This shaft turns a wafer chuck at 120 rpm and brings it vacuum. Heights are measured down from the chuck's seat.

- Chuck: recess 30 mm across and 6 deep, three M3 screws on radius 11, O-ring 12 x 1.5, central port.
- Bearings 15 x 28 x 7 at 26.5 to 33.5 and 109.5 to 116.5, with a spacer between. A cap of bore 24 lies just above the upper one.
- Pulley, bore 15, at 116.5 to 137.5; its M4 set screw is at 124.5.
- Locknut M15x1 at 137.5 to 144.5.
- Vacuum union on a 10 mm shaft: port at 159.75, dry PTFE lips 5 to 6 mm either side, bearings out to 172.25. Free, the lips measure 9.2.
- Everything below the chuck slides on from the tail; the bottom cover is at 180.5.
- Peak torque 1.8 N m; vacuum -80 kPa; cleanroom.
- 300 a year.

Torque is no problem: at the weakest section, 14.6 outside and 10 inside, 1.8 N m gives about 4 MPa. Sealing and running true decide the shape.

Dry PTFE lips wear a soft shaft, so I choose 420 stainless, turned, with the seal track hardened. Track, journals and nose are then ground in one holding, with undercuts at the shoulders for the wheel.

Seat diameters fall from nose to tail, so each part slides on. The tail starts with a cone from 8.8 mm, which opens the 9.2 mm lips. The 2 mm cross hole lies in a groove with an 8.8 mm floor and similar ramps, so the upper lip passes its edges untouched.

The bore is 10 mm from the top and 5 mm through the tail, which leaves 1.9 mm of wall under the groove. An M6 plug closes it below. The O-ring groove is 1.15 deep and squeezes the cord by 23%. A 0.5 mm flat takes the set screw.

The part in build123d (millimetres):

```python
"""Spindle. z = 0 is the tail's end and z points up: the chuck's seat, from which the brief measures down, is at z = 174.5.

Constants such as THREAD_Z are heights above the machine's feet, where the tail's end is at 11."""

from math import cos, radians, sin
from build123d import *

UP = (0, 0, 1)
RIGHT = (1, 0, 0)
LEFT = (-1, 0, 0)
CUT = Mode.SUBTRACT
PITCH = {2: 0.4, 2.5: 0.45, 3: 0.5, 4: 0.7, 5: 0.8, 6: 1, 8: 1.25}
PILOT_PLAY = 0.04
POST_H = 65
CHUCK_Z = 179.5
CHUCK_SEAT = 6
CHUCK_SCREW_R = 11
SHAFT_D = 15
BEARING_W = 7
SHOULDER_D = 19
NOSE_D = 30
NOSE_H = 10
TAIL_D = 10
SPINDLE_Z, THREAD_Z, LOW_BEARING_Z, TOP_BEARING_Z = 11, 40, 69, 152
NOSE_Z, HOUSING_TOP = CHUCK_Z + CHUCK_SEAT, TOP_BEARING_Z + BEARING_W
WAIST_D = SHAFT_D - 0.2
WAIST_ZS = (LOW_BEARING_Z + BEARING_W + 3, TOP_BEARING_Z - 3)
UNDERCUT, UNDERCUT_L = 0.4, 1  # room for the grinding wheel at a shoulder
VACUUM_BORE = 10
PLUG = 6
PLUG_THREAD = 7.6
TAIL_BORE_L = 58
CROSS_HOLE = 2
SEAL_GROOVE_R, SEAL_GROOVE_W, SEAL_GROOVE_DEPTH = 6.9, 2, 1.15  # for O-ring 12 x 1.5
TAIL_TIP_D, TAIL_LEAD = 8.8, 1.8  # cone that opens the seals' lips
TRACK_D = TAIL_D - 0.01  # g6, so that the union's bearings slide on by hand
PORT_GROOVE_W, PORT_EDGE = 3, 0.3  # floor of the groove round the cross hole, and the chamfer of both its mouths
BIG_GRUB_Z = 61
FLAT = 0.5
GRUB_FLAT_L = 8
BRIDGE_SPACER = 30
BRIDGE_T = 4
BRIDGE_Z = POST_H - BRIDGE_SPACER - BRIDGE_T
HANGER_L = 10
UNION_FLOAT = 0.5
UNION_FLANGE_T = HANGER_L - UNION_FLOAT
UNION_PORT_Z = BRIDGE_Z - UNION_FLOAT - UNION_FLANGE_T / 2


def ring(radius, count, first=0):
    return [(radius * cos(radians(first + k * 360 / count)), radius * sin(radians(first + k * 360 / count))) for k in range(count)]


def level(points, z, about=(0, 0)):
    """Plan points round a centre, at a height."""
    return [(about[0] + x, about[1] + y, z) for x, y in points]


def facing(point, way=UP):
    """A work plane that looks along way; on an upright face its y points up."""
    return Plane(origin=point, z_dir=way, x_dir=(1, 0, 0) if abs(way[2]) == 1 else (-way[1], way[0], 0))


def seats(points, way=UP):
    return [facing(point, way).location for point in points]


def slab(width, length, height, radius=0, at=(0, 0, 0), way=UP, mode=Mode.ADD):
    """A rectangle, extruded along way (against it if the height is negative)."""
    with BuildSketch(facing(at, way)) as outline:
        RectangleRounded(width, length, radius) if radius else Rectangle(width, length)
    extrude(outline.sketch, amount=height, dir=way, mode=mode)


def stepped(steps, start=0, plane=Plane.XY, mode=Mode.ADD):
    """A turned body from (diameter, z at which it ends) steps."""
    profile, z = [(0, start)], start
    for diameter, end in steps:
        profile += [(diameter / 2, z), (diameter / 2, end)]
        z = end
    with BuildSketch(Plane.XZ) as half:
        Polygon(*profile, (0, z), align=None)
    revolve(plane * half.sketch, Axis(plane.origin, plane.z_dir), mode=mode)


def drill(points, way, diameter, depth):
    """Holes into a face that looks along way."""
    with Locations(*seats(points, way)):
        Cylinder(diameter / 2, depth, align=(Align.CENTER, Align.CENTER, Align.MAX), mode=CUT)


def tap(points, way, size, depth):
    """Blind threads, drilled two pitches deeper."""
    drill(points, way, size - PITCH[size], depth + 2 * PITCH[size])
    drill(points, way, size, depth)


def rim(part, z, diameter):
    """The round edge of that diameter at that height."""
    return [e for e in part.edges().filter_by(GeomType.CIRCLE) if abs(e.radius - diameter / 2) < 0.001 and abs(e.arc_center.Z - z) < 0.001]


CHUCK_SCREWS = ring(CHUCK_SCREW_R, 3, 60)

top, shoulder, thread, port = (z - SPINDLE_Z for z in (NOSE_Z, HOUSING_TOP, THREAD_Z, UNION_PORT_Z))
with BuildPart() as spindle:
    stepped([(TRACK_D, thread - UNDERCUT_L), (TAIL_D - UNDERCUT, thread), (SHAFT_D, WAIST_ZS[0] - SPINDLE_Z), (WAIST_D, WAIST_ZS[1] - SPINDLE_Z),
             (SHAFT_D, shoulder - UNDERCUT_L), (SHAFT_D - UNDERCUT, shoulder), (SHOULDER_D, top - NOSE_H), (NOSE_D - PILOT_PLAY, top)], TAIL_LEAD)
    Cone(TAIL_TIP_D / 2, TRACK_D / 2, TAIL_LEAD, align=(Align.CENTER, Align.CENTER, Align.MIN))
    chamfer(rim(spindle, thread, SHAFT_D) + rim(spindle, top, NOSE_D - PILOT_PLAY), 0.6)
    stepped([(PLUG, PLUG_THREAD), (PLUG - PITCH[PLUG], TAIL_BORE_L), (VACUUM_BORE, top)], mode=CUT)  # vacuum bore, plugged below
    with Locations((0, 0, TAIL_BORE_L)):
        Cone(0, VACUUM_BORE / 2, 1.8, align=(Align.CENTER, Align.CENTER, Align.MAX), mode=CUT)
    with BuildSketch(Plane.XY.offset(top)):
        Circle(SEAL_GROOVE_R + SEAL_GROOVE_W / 2)
        Circle(SEAL_GROOVE_R - SEAL_GROOVE_W / 2, mode=CUT)
    extrude(amount=-SEAL_GROOVE_DEPTH, mode=CUT)
    with BuildSketch(Plane.XZ):  # the cross hole lies in a groove with ramps like the tip's: the upper lip, 9.2 when free, passes clear of it
        with Locations((0, port)):
            Polygon((TAIL_TIP_D / 2, PORT_GROOVE_W / 2), (TAIL_TIP_D / 2, -PORT_GROOVE_W / 2),
                    (TRACK_D / 2, -PORT_GROOVE_W / 2 - TAIL_LEAD), (TRACK_D / 2, PORT_GROOVE_W / 2 + TAIL_LEAD), align=None)
    revolve(axis=Axis.Z, mode=CUT)
    with Locations(*[facing((way[0] * TAIL_TIP_D / 2, 0, port), way) for way in (LEFT, RIGHT)]):
        CounterSinkHole(CROSS_HOLE / 2, CROSS_HOLE / 2 + PORT_EDGE, TAIL_TIP_D / 2, 90)
    slab(SHAFT_D, GRUB_FLAT_L, 2, 0, (SHAFT_D / 2 - FLAT, 0, BIG_GRUB_Z - SPINDLE_Z), RIGHT, CUT)
    tap(level(CHUCK_SCREWS, top), UP, 3, 6.5)

result = spindle.part
```
